In each pole of a miniature circuit breaker, a short circuit pulls a steel plunger towards a fixed steel core. We need the piece that carries this movement out through the core to a plastic trip lever.

Distances run along the common axis from the core's outer face, positive inward.

- Core: 2.3 mm bore from 0 to 2.5 mm, then a 3.5 mm spring pocket up to 5 mm.
- Plunger: its face rests at 7.5 mm and moves 2.5 mm to meet the core. The face has a recess 3.4 mm across and 1 mm deep.
- Return spring: 3.2 mm outside, 2.7 mm inside. It stands on the pocket's floor, is 5 mm long at rest, and must return plunger and striker together.
- Trip lever: its paddle waits 0.9 mm outside the core, or up to 1.7 mm with play. Leave it untouched at rest, then push it at least 0.7 mm.
- Don't weaken the magnet's pull.
- Spring load is about 1 N at rest; faults up to 6 kA add a sharp blow.
- 2,000,000 a year.

The movement has to pass through a 2.3 mm bore and a spring, so the striker is a 2 mm pin with a head. The pin has 0.15 mm clearance all round in the core and 0.35 mm inside the spring.

The head is 3.2 mm across and 1 mm thick. It fills the plunger's recess flush, and the spring bears on its rim. That one spring returns the plunger and keeps the striker seated, so nothing has to be fastened.

At 9 mm overall, the tip stands 0.5 mm outside the core at rest, 0.4 mm short of the nearest paddle position. At full stroke it stands 3 mm out. The furthest paddle needs 1.7 + 0.7 = 2.4 mm, which leaves 0.6 mm.

It is injection moulded in glass-filled PA6. A steel pin would bridge the gap between plunger and core, and weaken the pull. The core stops the plunger, so the striker doesn't take that blow. The tip has a 0.3 mm chamfer.

The model, in OpenSCAD:

```openscad
// Striker. The plunger spring keeps its head in the plunger's recess.
// Z = 0 is the back of the head, at rest 8.5 mm inward of the core's outer face; the tip points to -Z, outward.

$fn = 96;

PIN_D = 2;
STRIKER_L = 9;
STRIKER_HEAD_D = 3.2;
STRIKER_HEAD = 1;

r = PIN_D / 2;
head = STRIKER_HEAD_D / 2;

module turned(profile) {
    rotate_extrude()
        polygon(profile);
}

turned([
    [0, -STRIKER_L],
    [r - 0.3, -STRIKER_L],
    [r, 0.3 - STRIKER_L],
    [r, -STRIKER_HEAD],
    [head, -STRIKER_HEAD],
    [head, 0],
    [0, 0]
]);
```
